Before anyone works on a granulator's knives, a hand plunger locks the rotor. If it is forgotten, the chamber must not shut, so that its guard switch keeps the motor off. This part, under the tilting chamber's top plate, sees to that.
- Plunger, along its axis from the end of its fixed sleeve: the steel knob, 36 in diameter, lies at 0 to 16 when locking and at 16 to 32 when drawn. Its rod is 10 in diameter.
- With the chamber shut, the top plate's underside is 25.3 above the plunger's axis.
- The chamber's hinge runs parallel to the plunger, 98.7 behind it and 88.5 below.
- The switch is 424 in front of the hinge and opens fully after 22 of lift.
- Someone may push the chamber down: 59 N m of its own weight and 150 N at 0.777 m.
- With the knob drawn, nothing may touch. One per machine, 200 a year.

The knob's two positions leave a 16 gap beside the sleeve that is clear of the knob only when the plunger is drawn. A fin 10 thick drops into it with 3 to spare on each side. If the rotor is still locked, the knob fills that gap and the fin lands on it.

The fin hangs 18 down. Shut, it clears the rod by 2.3, but it would need to sink 10.7 into a locking knob. So the chamber stops about 5.9° open, which is 424 x sin 5.9° = 44 at the switch, twice what it needs.

It is 40 long, from 18 in front of the plunger's axis to 22 behind. Tilted by 5.9° it stands farther back, and still meets the knob on its flat edge, 10 behind the front corner.

Pushing down gives (59 + 150 x 0.777)/0.107 = about 1,640 N. It acts 10 in front of the middle of the 40 x 10 root, which makes 4 MPa on average and 4.1 x (1 + 6 x 10/40) = about 10 MPa at the front end. A laser-cut piece of S235 plate, welded on and painted with the chamber, is therefore enough.

CAD program (FreeCAD, mm):

```python
"""Rotor lock fin.

x runs along the plunger from sleeve to knob, y to the rear, z up from the top plate's underside.
The sleeve ends at x = -3; the plunger's axis lies at y = 153.3, z = -25.3.
"""

import FreeCAD as App
import Part
from FreeCAD import Vector

FIN_T = 10
FIN_Y = (135, 175)
FIN_H = 18

fin = Part.makeBox(FIN_T, FIN_Y[1] - FIN_Y[0], FIN_H, Vector(0, FIN_Y[0], -FIN_H))
corners = [
    e for e in fin.Edges
    if abs(e.CenterOfMass.z + FIN_H) < 1e-6 and abs(e.CenterOfMass.x - FIN_T / 2) < 1e-6
]

result = fin.makeFillet(2, corners)
Part.show(result)
```
